This is the fixed half of a wafer focusing stage; four M5 screws on 350 x 150 mm, in four of its 21 mounting holes, hold it to a flat plate. From the centre of its underside, z up, it carries three steel lift drives at 90, 210 and 330°, 24 mm wide, 8.5 to 150 mm out, on z = 4 (M4 from below at radii 104.25 and 132, ±7.5 mm); 14 x 28 mm probes at radius 120, 20° clockwise of them, on z = 4.5 (M2.5, ±10 mm); M5 and M6 stop screws in line with the drives at radii 158 and 168; three leaf springs on z = 9.5, M3 pairs 158 ±6 mm out and 45 mm anticlockwise of 30, 150 and 270°; 6 mm lift pins there at radius 105; and towards 135° a 48 x 50 mm board on z = 5 (centred 90 mm out and 14 mm clockwise, M3 at ±21 mm), an M4 earth screw (128 mm out, 24 mm anticlockwise), six lines and their 51.6 mm clamp (M4 at 195, ±20 mm, on z = 9.5). The underside of a 350 mm platform rests at z = 15 and moves from 0.1 mm below to 0.25 mm above it; each drive lifts 40 N; 100 a year.

The seats lie at many levels below z = 15, so I mill one 6061-T6 plate, 375 mm square with cut corners, as a set of stepped pockets. The main well is 352 mm across, 1 mm clear of the platform all round, with a 5 mm floor.

Stiffness under the drives matters most. Each lies in a 28 mm pocket, and from 85 mm radius outwards a rib rises round it to z = 14 and runs into the rim; 8 mm of it stands on either side. Beyond the pocket the rib is solid and takes both stop screws. The steel drives grow less than aluminium, so the floor under their tails drops to 3.5 mm and leaves them free.

M5 heads sink into 10 mm counterbores outside the platform's edge, where a key reaches them. Lines leave through round-bottomed grooves cut so that all their tops lie level under the clamp.

The plate is roughed, stress-relieved and finished, then lapped underneath and nickel-plated.

CAD program (FreeCAD, mm):

```python
"""Base."""

import FreeCAD as App
import Part
from FreeCAD import Vector
from math import cos, hypot, radians, sin

CLEAR = {2.5: 2.9, 3: 3.4, 4: 4.5, 5: 5.5, 6: 6.6}  # clearance holes
EDGE = 0.5  # chamfer on the outer edges
GAIN = 2.5
DRIVE_ANGLES, GUIDE_ANGLES, CABLE_ANGLE = (90, 210, 330), (30, 150, 270), 135
BASE_W, BASE_H, CORNER_CUT, CORNER_R = 375, 15, 75, 6
WELL_D = 352
FLOOR, WELL_FILLET, SEAT_R = 5, 10.5, 5.5
MOUNT_OUT, MOUNT_ALONG, MOUNT_BORE, MOUNT_DEPTH = 175, (55, 75), 10, 5.5  # for ISO 4762 M5
CORNER_HOLES = [(-148.5, -134), (-134, -148.5), (142, 142), (128, 156), (143.5, -113.5)]
PIN_HOLE_D, PIN_R = 8, 105  # ways for the host's lift pins
AMP_Z, AMP_ROOM, TAIL_GAP = 4, 2, 0.5  # level of the amplifier seats, room round each and under its tail
RIB_W, RIB_IN, RIB_Z, PAD_IN, LEAF_PAD_W, PAD_R = 44, 85, 14, 148, 14, 2
RIM_R = 158
OUTER_RING = (120, 18)
HINGE_R = 109.5
AMP_W = 24
AMP_R = 8
SHORT_ARM = 9
THROAT = 2
POST_L = 6.5
WINDOW_L = 86.5
BACK_L = 6
AMP_SCREW_Y = 7.5
LONG_ARM = GAIN * SHORT_ARM
WINDOW_X, SPRING_X = -THROAT - POST_L, LONG_ARM + 10
AMP_BACK, AMP_FRONT = WINDOW_X - WINDOW_L - BACK_L, SPRING_X + 8
AMP_SCREWS = [(x, s * AMP_SCREW_Y) for x in (WINDOW_X + POST_L / 2, LONG_ARM) for s in (-1, 1)]  # the tail is free to grow
LEAF_PITCH = 45
LEAF_Z = 9.5
LEAF_SCREW_X = 6
CLAMP_W = 10
LOW_STOP_R = 168
SENSOR = (14, 28, 5)
SENSOR_TURN = -20
SENSOR_SCREW_Y = 10
SENSOR_GAP = 0.2
SENSOR_ROOM = 2
BOARD_AT = (90, -14)
BOARD_SCREW_Y = 21
BOARD_POCKET = (52, 34, 3)
EARTH_AT = (128, 24)
EXIT_W = 52
EXIT_Z = 9.5
EXIT_SCREW = (195, 20)
EXIT_WAYS = {"hose": (-10.5, 4), "cable": (-4, 6), "probe 1": (2, 2), "probe 3": (5, 2), "probe 2": (8, 2), "earth": (11, 2)}  # place, diameter
RUBBER_T = 3
RUBBER_ROOM = (30, 3.3)
SQUEEZE = 0.6
RUBBER_Z = EXIT_Z + RUBBER_ROOM[1] - RUBBER_T
LINES_Z = RUBBER_Z + SQUEEZE  # the tops of all lines lie level, pressed into the rubber
PROBE_Z, SHIM_T = BASE_H - 2 * SENSOR[2] - SENSOR_GAP, 0.3  # each shim is picked, 0.1 to 0.5, from the measured heights of probe and target


def turned(angle, x=0, y=0, z=0):
    """The place at x, y, z in a frame turned about the z axis."""
    turn = App.Rotation(Vector(0, 0, 1), angle)
    return App.Placement(turn.multVec(Vector(x, y, z)), turn)


REAR = turned(CABLE_ANGLE)
DRIVES = [turned(a, HINGE_R, 0, AMP_Z) for a in DRIVE_ANGLES]
GUIDES = [turned(a, RIM_R, 0, LEAF_Z) for a in GUIDE_ANGLES]
SENSORS = [turned(a + SENSOR_TURN, OUTER_RING[0]) for a in DRIVE_ANGLES]


def polar(r, angle):
    return r * cos(radians(angle)), r * sin(radians(angle))


def plan(places, points):
    return [tuple(place.multVec(Vector(x, y, 0)))[:2] for place in places for x, y in points]


MOUNT_HOLES = plan([turned(a) for a in (0, 90, 180, 270)], [(MOUNT_OUT, s * y) for s in (-1, 1) for y in MOUNT_ALONG]) + CORNER_HOLES
STOP_HOLES, LOW_STOPS = ([polar(r, a) for a in DRIVE_ANGLES] for r in (RIM_R, LOW_STOP_R))
PIN_HOLES = [polar(PIN_R, a) for a in GUIDE_ANGLES]
CLAMP_HOLES = [(-LEAF_SCREW_X, 0), (LEAF_SCREW_X, 0)]
ANCHOR_HOLES = [(x, LEAF_PITCH) for x, _ in CLAMP_HOLES]
SENSOR_SCREWS = plan(SENSORS, [(0, -SENSOR_SCREW_Y), (0, SENSOR_SCREW_Y)])
BOARD_HOLES = [(0, -BOARD_SCREW_Y), (0, BOARD_SCREW_Y)]
BOARD_SCREWS = plan([turned(CABLE_ANGLE, *BOARD_AT)], BOARD_HOLES)
EXIT_HOLES = [(EXIT_SCREW[0], s * EXIT_SCREW[1]) for s in (-1, 1)]


def upright(shape):
    return [e for e in shape.Edges if e.BoundBox.ZLength > 1]


def base_blank():
    blank = Part.makeBox(BASE_W, BASE_W, BASE_H, Vector(-BASE_W / 2, -BASE_W / 2, 0))
    blank = blank.makeChamfer(CORNER_CUT, upright(blank))
    blank = blank.makeFillet(CORNER_R, upright(blank))
    return blank.makeChamfer(EDGE, [e for e in blank.Edges if e.BoundBox.ZLength < 1])


def well(leaf_pads):
    """The round well, less the ribs that tie each amplifier's seat to the rim, and less the pads of the leaves."""
    # the cylinder's seam is turned into the first rib, so that only the corners are left to fillet
    shape = Part.makeCylinder(WELL_D / 2, BASE_H).rotated(Vector(0, 0, 0), Vector(0, 0, 1), DRIVE_ANGLES[0])
    ties = rooms([turned(a, RIB_IN + WELL_D / 4) for a in DRIVE_ANGLES], WELL_D / 2, RIB_W)
    if leaf_pads:
        x, y = PAD_IN - PAD_R + WELL_D / 8, LEAF_PITCH - CLAMP_W / 2 + LEAF_PAD_W / 2
        ties += rooms([turned(a, x, y) for a in GUIDE_ANGLES], WELL_D / 4, LEAF_PAD_W, PAD_R)
    shape = shape.cut(ties)
    corners = [e for e in upright(shape) if hypot(e.CenterOfMass.x, e.CenterOfMass.y) > WELL_D / 2 - 0.1]
    return shape.makeFillet(WELL_FILLET, corners)


def rooms(places, length, width, radius=SEAT_R):
    room = Part.makeBox(length, width, BASE_H, Vector(-length / 2, -width / 2, 0))
    room = room.makeFillet(radius, upright(room))
    return [room.transformed(place.toMatrix()) for place in places]


def amplifier_rooms(back, front):
    """A pocket round each amplifier (lift drive), from back to front, both counted outward from radius HINGE_R."""
    places = [turned(a, HINGE_R + (back + front) / 2) for a in DRIVE_ANGLES]
    return rooms(places, front - back + 2 * AMP_ROOM, AMP_W + 2 * AMP_ROOM, AMP_R)


def base_pockets():
    """Each pocket's shapes and the height of its floor."""
    return {
        "well to the ribs": ([Part.makeCylinder(WELL_D / 2, BASE_H)], RIB_Z),
        "well to the pads": ([well(False)], LEAF_Z),
        "well floor": ([well(True)], FLOOR),
        "cable exit": (rooms([turned(CABLE_ANGLE, EXIT_SCREW[0])], 1.5 * EXIT_W, EXIT_W), EXIT_Z),
        "amplifier seats": (amplifier_rooms(AMP_BACK, AMP_FRONT), AMP_Z),
        "room under the tails": (amplifier_rooms(AMP_BACK, WINDOW_X - 2 * AMP_ROOM), AMP_Z - TAIL_GAP),
        "probe seats": (rooms(SENSORS, SENSOR[0] + 2 * SENSOR_ROOM, SENSOR[1] + 2 * SENSOR_ROOM), PROBE_Z - SHIM_T),
        "room under the board": (rooms([turned(CABLE_ANGLE, *BOARD_AT)], *BOARD_POCKET[:2]), FLOOR - BOARD_POCKET[2]),
    }


def drill(d, points, bottom=-1):
    """Holes from the given height up through the top."""
    return [Part.makeCylinder(d / 2, BASE_H + 1 - bottom, Vector(x, y, bottom)) for x, y in points]


def exit_way(y, d):
    """A round-bottomed groove for one line, out through the corner."""
    z = LINES_Z - d / 2
    left, right = Vector(PAD_IN, y - d / 2, z), Vector(PAD_IN, y + d / 2, z)
    up = Vector(0, 0, d)
    bottom = Part.Arc(left, Vector(PAD_IN, y, z - d / 2), right).toShape()
    sides = Part.makePolygon([right, right + up, left + up, left])
    profile = Part.Face(Part.Wire([bottom] + sides.Edges))
    return profile.extrude(Vector(CORNER_CUT, 0, 0))


BASE_THREADS = {6: LOW_STOPS, 5: STOP_HOLES, 4: plan([REAR], [*EXIT_HOLES, EARTH_AT]), 3: plan(GUIDES, ANCHOR_HOLES) + BOARD_SCREWS, 2.5: SENSOR_SCREWS}
SINK_D = 9.6

base = base_blank()
for shapes, floor in base_pockets().values():
    base = base.cut([shape.translated(Vector(0, 0, floor)) for shape in shapes])

holes = drill(CLEAR[5], MOUNT_HOLES) + drill(MOUNT_BORE, MOUNT_HOLES, BASE_H - MOUNT_DEPTH)
holes += drill(PIN_HOLE_D, PIN_HOLES)
for d, points in BASE_THREADS.items():
    holes += drill(d, points)
amp_holes = plan(DRIVES, AMP_SCREWS)
holes += drill(CLEAR[4], amp_holes)
# 90 degree countersinks from below
holes += [Part.makeCone(SINK_D / 2, CLEAR[4] / 2, (SINK_D - CLEAR[4]) / 2, Vector(x, y, 0)) for x, y in amp_holes]
base = base.cut(holes)

ways = [exit_way(y, d) for y, d in EXIT_WAYS.values()]
y, d = EXIT_WAYS["cable"]
# the cable's groove has a round inner end
ways.append(Part.makeSphere(d / 2, Vector(PAD_IN, y, LINES_Z - d / 2), Vector(1, 0, 0), -90, 0, 360))
base = base.cut([way.transformed(REAR.toMatrix()) for way in ways])

result = base.removeSplitter()
Part.show(result)
```
